Between the two jaws of a small gripper, the guide slot is open to the front. Chips and dropped parts should be kept out of it as far as the jaws' travel allows. One cover per gripper, 1,000 a year, for a dry indoor cell.
- Slot mouth: 8 mm wide in the head's flat front face.
- Jaws: their stems run in the mouth and come to 12 mm either side of the centre when closed.
- Fixing points: two M1.6 threads, 11.8 mm apart across the slot, each in a rounded recess 6 mm wide and 1.21 mm deep.
- Behind: a moving screw head comes to 1.5 mm below the front face.
- In front: fingers pass close by, so nothing may stand proud of the face.
- It carries no load.

The space is thin: the moving screw head leaves 1.5 mm below the front face. Sheet of 1.21 mm fills the recess flush and keeps 0.29 mm clear of that head.

With no load to carry, plain DC01 steel is enough. A laser cuts the outline without any tool, and blackening protects it indoors.

The strip is 23 mm long, which leaves 0.5 mm to each closed jaw and 3.5 mm to each open one, and 7.4 mm wide, 0.3 mm clear of each side of the mouth. Two round ears, 5.4 mm wide, reach out to the threads. Their 2 mm holes are drilled and countersunk in a jig, so the M1.6 heads finish level with the face.

The model, in CadQuery:

```python
"""Jaw cover."""

import cadquery as cq

SHEET = 1.21  # 18 gauge stock
M1_6 = 1.6
M1_6_CLEAR = 2
SUNK_HEAD_HEIGHT = 0.96
COUNTERSINK_D = M1_6 + 2 * SUNK_HEAD_HEIGHT
PLATE_CORNER = 0.6
SLOT_NECK = 8
COVER_SCREW_PITCH, COVER_EAR, COVER_LENGTH, COVER_PLAY = 11.8, 6, 23, 0.3

ear_width = COVER_EAR - 2 * COVER_PLAY

ears = (
    cq.Workplane("XY")
    .slot2D(COVER_SCREW_PITCH + ear_width, ear_width, 90)
    .extrude(SHEET)
)

# Closes the T-slot between the jaws
cover = (
    cq.Workplane("XY")
    .rect(COVER_LENGTH, SLOT_NECK - 2 * COVER_PLAY)
    .extrude(SHEET)
    .edges("|Z")
    .fillet(PLATE_CORNER)
    .union(ears)
    .faces(">Z")
    .workplane(origin=(0, 0, SHEET))
    .rarray(1, COVER_SCREW_PITCH, 1, 2)
    .cskHole(M1_6_CLEAR, COUNTERSINK_D, 90)
)

result = cover
```
